Four landing legs hold up a cargo drone of 79 kg, and each needs a fitting that joins it to the flat plate above, 600 a year. The leg is a tube of 20 mm that leans 23.5° from upright; its axis meets the plate's underside at the datum. The plate has three M4 clearance holes on a 20 mm circle round that point, one of them straight out in the direction of the lean. Standing, a leg carries 194 N, and a touchdown at 1 m/s puts about 10 J into it, mostly as bending. A battery box hangs close by: from 18 below the plate its edges run 16.5 and 18.5 from the datum on the two inner sides. Seen from above, the leg leans away from the nearer edge, turned 11° from square to it so that it also draws away from the other. Rain and mud reach the joint.

The fitting is round about the leg's axis except for its foot, so I turn it from 6061 bar, bore it, and mill the foot at 23.5° on an angle plate. The three M4 threads, 8.5 mm deep, are tapped square to that face in the same setting.

The head is 34 mm across. That puts metal round the screw circle and still passes the box's edge with about 3 mm to spare. Below the head it tapers to a 26 mm neck, which leaves 2.9 mm round the bore.

The bore is 20.25 mm, a gap for glue round the tube, and 42 mm deep: two tube diameters, to carry the bending. It stops 24 mm short of the datum, so the screw holes end in solid metal. One 4.2 mm hole in the neck takes a blind rivet through the tube, which holds the leg if the glue lets go. The part is anodised against the wet.

CAD program (CadQuery, mm):

```python
"""Leg socket. The origin is the datum, where the leg's axis meets the plate's underside; z runs up along the leg, not upright, and x points to the side to which the leg leans."""

import math
import cadquery as cq

LEAD = 0.5  # lead-in of the tube's bore
PITCH = {3: 0.5, 4: 0.7, 5: 0.8, 6: 1, 8: 1.25, 10: 1.5}
RIVET_HOLE = 4.2
LEG_SEAT = 20.25
LEG_LEAN = 23.5
LEG_SOCKET_D, LEG_SOCKET_HEAD, LEG_SOCKET_FLOOR, LEG_SOCKET_LENGTH, LEG_NECK = 34, 20, 24, 66, 26
LEG_SCREWS = [(10, 0), (-5, 8.7), (-5, -8.7)]
LEG_RIVET = 50


def tapped(size, thread, depth):
    """The cutter of a tapped hole, down from the origin: full diameter to its depth, then the drill's point."""
    r = round(size - PITCH[size], 1) / 2
    outline = [(0, 2), (size / 2, 2), (size / 2, -thread), (r, -thread), (r, -depth), (0, -depth - 0.6 * r)]
    return turned(outline).val()


def turned(profile):
    """Revolves a closed profile of (radius, place along the axis)."""
    return cq.Workplane("XZ").polyline(profile).close().revolve(360, (0, 0), (0, 1))


lean = math.radians(LEG_LEAN)
LEG_UP = (math.sin(lean), 0, math.cos(lean))
LEG_SOCKET_OUT = [(LEG_NECK / 2 - 1, -LEG_SOCKET_LENGTH), (LEG_NECK / 2, 1 - LEG_SOCKET_LENGTH), (LEG_NECK / 2, -LEG_SOCKET_HEAD - 6), (LEG_SOCKET_D / 2, -LEG_SOCKET_HEAD), (LEG_SOCKET_D / 2, 9)]
LEG_SOCKET_IN = [(LEG_SEAT / 2 + LEAD, -LEG_SOCKET_LENGTH), (LEG_SEAT / 2, LEAD - LEG_SOCKET_LENGTH), (LEG_SEAT / 2, -LEG_SOCKET_FLOOR)]

underside = cq.Plane(origin=(0, 0, 0), xDir=(math.cos(lean), 0, -math.sin(lean)), normal=LEG_UP)
above = cq.Workplane(underside).rect(3 * LEG_SOCKET_D, 3 * LEG_SOCKET_D).extrude(LEG_SOCKET_D)
screw = tapped(4, 8.5, 10)
screws = cq.Workplane(underside).pushPoints(LEG_SCREWS).eachpoint(lambda loc: screw.moved(loc), useLocalCoordinates=True)
rivet = cq.Workplane("YZ", origin=(-LEG_NECK / 2 - 2, 0, -LEG_RIVET)).circle(RIVET_HOLE / 2).extrude(2 + 5)

socket = (
    turned(LEG_SOCKET_OUT + [(0, 9), (0, -LEG_SOCKET_FLOOR)] + LEG_SOCKET_IN[::-1])
    .cut(above)
    .cut(screws)
    .cut(rivet)
)

result = socket
```
